- An anchor for one M4 screw or eye bolt under thin plywood, used all over a small sailboat: under the deck, the king plank and the equipment shelf.
- Mates with a flat plywood underside, glued on, below a 4.5 mm clearance hole.
- Screws reach 7.5 to 10 mm below that face.
- Worst load: a control line that turns back round a block on the screw, up to 240 N.
- Those under the deck sit below holes that sea water reaches. No water may pass along the thread.
- Screws come out and go back often, in students' hands.
- 190 a year, so seconds of work count.

A nut would leave an open path through the deck, and most of these places are out of reach once the hull is closed. A blind-tapped block solves both.

I saw it from phenolic laminate strip, which takes a clean thread and doesn't corrode or swell like wood. At 190 a year, a plain block with one hole is the quickest thing to make: saw, drill, tap.

It is 14 mm square and 16 mm deep. The M4 thread runs 11.5 mm, past the longest screw's 10 mm, and the drill goes to 13 mm, so the bottom stays closed. The glued face is about 180 mm²; if the full 240 N pulled straight down on it, the bond would see 1.3 MPa.

The part in OpenSCAD (millimetres):

```openscad
// Square pad.

$fn = 96;

PAD_W = 14;
PAD_H = 16;
PAD_TAP = 11.5;
PAD_DRILL = 13;
TAP_DRILL = [[4, 3.3], [5, 4.2]];
d = 4;
holes = [0];
eps = 0.01;

module hole(r, depth) {
    translate([0, 0, -depth])
        cylinder(r = r, h = depth + eps);
}

module block() {
    last = holes[len(holes) - 1];
    difference() {
        translate([-PAD_W / 2, -PAD_W / 2, -PAD_H])
            cube([last + PAD_W, PAD_W, PAD_H]);
        for (x = holes)
            translate([x, 0, 0]) {
                hole(lookup(d, TAP_DRILL) / 2, PAD_DRILL);
                hole(d / 2, PAD_TAP);  // thread
            }
    }
}

block();
```
